Two metal blocks hold the ends of a hot filament and differ by 12 V at some tens of amps. Each is clamped by an M3 x 16 screw into a metal bar that both share, so the screws would short them. Design the part that keeps screw and block apart.

Measured inward from the front: a lead 1.5 thick and 10 wide, the block, 7 thick, both with a hole of 5; then a ceramic plate 1 thick; then the bar, 4 thick and tapped through. The screw's head is 5.5 across and pulls with about 300 N.

It lives in high vacuum at several hundred degrees, with metal vapour about. Two per gun, 50 a year.

Heat and vacuum rule out plastics, so the bush is alumina, pressed and fired. Its shape is a plain tube with one flange, with no undercut to hinder pressing.

The tube is 4.9 outside in the 5 hole, and 3.2 inside for the M3 screw. It is 8 long where lead and block measure 8.5, so it can't touch the ceramic plate behind, and all the clamping force goes through the flange.

The flange is 8 across: 1.25 wider than the head all round, so that a thin coat of metal doesn't bridge head and lead at once, and still within the 10 wide lead. It is 2.5 thick. The 300 N shears it over π × 5 × 2.5 = 39 mm², under 8 MPa. With this thickness the 16 long screw ends flush with the back of the bar and uses all 4 mm of its thread.

CAD program (OpenSCAD, mm):

```openscad
// Cathode bush.

$fn = 96;

// Revolves an outline of (r, z) corners about z.
module turned(points) {
    rotate_extrude()
        polygon(points);
}

turned([[1.6, -8], [2.45, -8], [2.45, 0], [4, 0], [4, 2.5], [1.6, 2.5]]);
```
